- First reduction, 2.2:1, in each of a robot's three wrist drives.
- Datum: the shoulder that the wheel is clamped against, z toward the motor.
- Shaft: 12 mm, with a 4 × 4 × 10 key; an M10 × 1 nut clamps the wheel from z 16.
- Shoulder: a bearing's inner ring or a spacer 22 mm across.
- In one drive a retainer plate with a 29 mm hole lies round the shaft up to z 4.
- Motor pinion: 20 teeth, module 1, 20°, 32 mm away, teeth from z 6.5 to 21.
- Torque at the wheel: about 8 N m peak. Speed: up to 2,700 rpm.
- Runs in oil; 9,000 a year.

The ratio and the 20-tooth pinion give 44 teeth, and these fit the 32 mm centre distance exactly at module 1. The tip diameter is 46 mm, wider than the retainer's hole, so the teeth must stand clear of that plate. A boss 22 mm across and 7 mm long passes through the hole and leaves 3 mm between plate and teeth.

The remaining 9 mm is toothed and lies within the pinion's width. At 8 N m the tooth force is 8 / 0.022 = 360 N, or 40 N per millimetre of face, which is light for hardened steel.

The blank is turned from 16MnCr5, broached for the key and hobbed. Case hardening suits the speed and the many reversals. The bore is ground last, since hardening moves it and an eccentric wheel would vary the backlash. The same wheel fits all three drives.

CAD program (FreeCAD, mm):

```python
"""Spur wheel."""

import FreeCAD as App
import Part
from FreeCAD import Vector
from math import acos, cos, degrees, pi, radians, sin, tan

LEAD_IN = 0.3


def polar(radius, angle):
    return Vector(radius * cos(radians(angle)), radius * sin(radians(angle)), 0)


SPUR_MODULE = 1
SPUR_WHEEL = 44
PRESSURE, BACKLASH = 20, 0.08
WHEEL_BORE = 12
WHEEL_BOSS = 22
WHEEL_HUB = 7
WHEEL_LONG = 16


def half_tooth(module, teeth, radius, play):
    """Half the angle that an involute tooth takes at a radius."""
    pitch, involute = module * teeth / 2, lambda a: tan(a) - a
    base = pitch * cos(radians(PRESSURE))
    return degrees((pi * module / 2 - play) / (2 * pitch) + involute(radians(PRESSURE)) - involute(acos(min(base / radius, 1))))


def spline(points):
    curve = Part.BSplineCurve()
    curve.interpolate(points)
    return curve.toShape()


def spur_outline(module, teeth):
    """Involute teeth, the first on +X; their tips stand past the blank."""
    pitch = module * teeth / 2
    root, tip = pitch - 1.25 * module, pitch + 1.1 * module
    radii, edges = [root + (tip - root) * t for t in (0, 0.12, 0.35, 0.65, 1)], []
    for k in range(teeth):
        rise, fall = [[polar(r, 360 * k / teeth + way * half_tooth(module, teeth, r, BACKLASH)) for r in radii] for way in (-1, 1)]
        onward = polar(root, 360 * (k + 1) / teeth - half_tooth(module, teeth, root, BACKLASH))
        edges += [
            spline(rise),
            Part.makeLine(rise[-1], fall[-1]),
            spline(fall[::-1]),
            Part.makeLine(fall[0], onward),
        ]
    return Part.Face(Part.Wire(edges))


KEYWAY = (4, 7.8)  # DIN 6885: width and reach from the axis

# Toothed rim; the blank's seam lies in a gap between teeth
rim = Part.makeCylinder(SPUR_MODULE * (SPUR_WHEEL + 2) / 2, WHEEL_LONG - WHEEL_HUB, Vector(0, 0, WHEEL_HUB))
rim.rotate(Vector(0, 0, 0), Vector(0, 0, 1), 180 / SPUR_WHEEL)
teeth = spur_outline(SPUR_MODULE, SPUR_WHEEL).translated(Vector(0, 0, -50)).extrude(Vector(0, 0, 100))
rim = rim.common(teeth)

boss = Part.makeCylinder(WHEEL_BOSS / 2, WHEEL_HUB)
wheel = rim.fuse(boss)

# Bore with a lead-in at both ends, and its keyway
bore = WHEEL_BORE / 2
wide, reach = KEYWAY
wheel = wheel.cut(Part.makeCylinder(bore, WHEEL_LONG))
wheel = wheel.cut(Part.makeCone(bore + LEAD_IN, bore, LEAD_IN))
wheel = wheel.cut(Part.makeCone(bore, bore + LEAD_IN, LEAD_IN, Vector(0, 0, WHEEL_LONG - LEAD_IN)))
wheel = wheel.cut(Part.makeBox(reach, wide, 400, Vector(0, -wide / 2, -200)))

result = wheel.removeSplitter()
Part.show(result)
```
